A therapist must change treatment heads on a robot by hand. This piece stays on the robot's tool flange and holds whichever head is fitted.

Z 0 is the flange's face, Z toward the head. The flange has the hole pattern of ISO 9409-1-50-4-M6: a recess 31.5 mm across and 5 mm deep, four M6 threads on a 50 mm circle at 45°, 12 mm deep, and a 6 mm dowel standing 5 mm proud at radius 25 mm, 0°.

Each head has a flat face with a stub 31.92 mm across and 27 mm long. A groove in the stub, 6.2 mm wide with a 28 mm floor, is centred 20 mm from that face. A 6 mm dowel stands 5 mm proud of the face at radius 25 mm, 0°. At 90° to it on either side, 52 mm from the axis, a plug 25 mm across and a stopper 24 mm across stand up from the head beside the piece.

The head presses with 80 N and drags sideways with 16 N, 94 mm beyond its face. Gel and cleaner reach the piece. We need 200 a year.

The piece is a thick ring with two round seats on one axis, so it is turned from 6061-T6, drilled from both ends and anodised against cleaner.

A 31.46 mm spigot, 4 mm high, centres it in the flange. On the other side a 32 mm bore, 28 mm deep, takes the stub with 1 mm to spare, so the faces meet first. Reamed dowel holes on both faces fix the angle.

The body is 41 mm long and 78 mm across, with a 63 mm neck at the flange. It clears the head's plug by 0.5 mm, so it can't grow wider. Four M6 screws sit in 11 mm counterbores, 25 mm deep. That leaves 16 mm under the heads, so M6 × 25 screws reach 9 mm into the flange.

Two opposite M6 threads point at the stub's groove. Thumb screws in them lock the head without tools. The first 10 mm of each hole is opened to 6.6 mm, which leaves 13 mm of thread.

CAD program (build123d, mm):

```python
"""Head coupling. Z 0 is the flange's face, but Z points into the flange here, against the brief: the head is on the -Z side."""

import math
from collections import namedtuple
from functools import cache
from build123d import *

LEAD_IN = 0.5
SLIP = 0.04
SEAM_W = 1
DOWEL_D = 6
ISO_PCD, ISO_RECESS, ISO_RECESS_H = 50, 31.5, 5  # ISO 9409-1-50-4-M6
COUPLING_NECK_D, COUPLING_NECK, COUPLING_D, COUPLING_H = 63, 10, 78, 41
STUB_D = 32
STUB_H = 27
LATCH_Z = 20
COUPLING_SEAM = (COUPLING_D, COUPLING_D - SEAM_W, LATCH_Z - COUPLING_H - SEAM_W / 2, LATCH_Z - COUPLING_H + SEAM_W / 2)
PITCH = {2: 0.4, 3: 0.5, 4: 0.7, 5: 0.8, 6: 1, 8: 1.25, 10: 1.5, 12: 1.75}
CLEARANCE = {3: 3.4, 4: 4.5, 5: 5.5, 6: 6.6, 8: 9}
DRILL_POINT = 118
ALONG_X = Rot(0, 90, 0)  # turns Z onto X
FLIP = Rot(180, 0, 0)


def revolved(points, axis=Axis.Z, mode=Mode.ADD):
    """Revolves a half section through (diameter, place along the axis); a third number chamfers that corner."""
    flat, corners = [Vector(p[0] / 2, p[1]) for p in points], []
    for k, (point, at) in enumerate(zip(points, flat)):
        corners += [at + (flat[(k + way) % len(flat)] - at).normalized() * point[2] for way in (-1, 1)] if len(point) > 2 else [at]
    with BuildSketch(Plane.XZ) as section:
        with BuildLine():
            Polyline([(c.X, c.Y) if axis == Axis.Z else (c.Y, c.X) for c in corners], close=True)
        make_face()
    return revolve(section.sketch, axis, mode=mode)


def ring(outside, inside, z0, z1, mode=Mode.ADD):
    return revolved([(inside, z0), (outside, z0), (outside, z1), (inside, z1)], mode=mode)


Holes = namedtuple("Holes", "places kind d depth through head sink", defaults=(True, None, 0))


def drill(*sets):
    for h in sets:
        core = h.d - PITCH[h.d] if h.kind == "tap" else h.d - 0.2 if h.kind == "ream" else h.d
        floor = h.depth + (2 * PITCH[h.d] if h.kind == "tap" else 1 if h.kind == "ream" else 0)
        point = 0 if h.kind == "flat" else core / 2 / math.tan(math.radians(DRILL_POINT / 2))
        mouth = [(h.head[0], 0.2), (h.head[0], -h.head[1]), (h.d, -h.head[1])] if h.head else [(h.sink + 2, 1), (h.d, (h.d - h.sink) / 2)] if h.sink else [(h.d, 0.2)]
        end = [(0, -h.depth)] if h.through else [(core, -h.depth), (core, -floor)] * (core < h.d) + [(0, -floor - point)]
        with BuildPart() as tool:
            revolved([(0, 0.2), *mouth, (h.d, -h.depth), *end])
        with Locations(*h.places):
            add(tool.part, mode=Mode.SUBTRACT)


def spaced(count, start=0):
    return [start + 360 * k / count for k in range(count)]


def on_circle(radius, angles, z, down=False):
    return [Rot(0, 0, a) * Pos(radius, 0, z) * (FLIP if down else Pos()) for a in angles]


def coupling_holes():
    return [Holes(on_circle(ISO_PCD / 2, spaced(4, 45), -COUPLING_H, down=True), "drill", CLEARANCE[6], COUPLING_H, head=(11, COUPLING_H - 16)),
            Holes(on_circle(ISO_PCD / 2, [0], -COUPLING_H, down=True), "ream", DOWEL_D + 0.05, 7, False),
            Holes(on_circle(ISO_PCD / 2, [0], 0), "ream", DOWEL_D + 0.05, 7, False),
            Holes([Rot(0, 0, a) * Pos(COUPLING_D / 2, 0, LATCH_Z - COUPLING_H) * ALONG_X for a in spaced(2)], "tap", 6, (COUPLING_D - STUB_D) / 2 + 1, head=(6.6, 10))]


def turned_coupling():
    with BuildPart() as coupling:
        revolved([(STUB_D, -COUPLING_H, 1), (COUPLING_D, -COUPLING_H, 1), (COUPLING_D, -COUPLING_NECK, 1), (COUPLING_NECK_D, -COUPLING_NECK), (COUPLING_NECK_D, 0, LEAD_IN),
                  (ISO_RECESS - SLIP, 0), (ISO_RECESS - SLIP, ISO_RECESS_H - 1, LEAD_IN), (22, ISO_RECESS_H - 1), (22, STUB_H + 1 - COUPLING_H), (STUB_D, STUB_H + 1 - COUPLING_H)])
    return coupling.part


@cache
def make_coupling():
    """Stays on the flange; two thumb screws hold a head by the groove in its stub."""
    with BuildPart() as coupling:
        add(turned_coupling())
        ring(*COUPLING_SEAM, Mode.SUBTRACT)
        drill(*coupling_holes())
    return coupling.part


result = make_coupling()
```
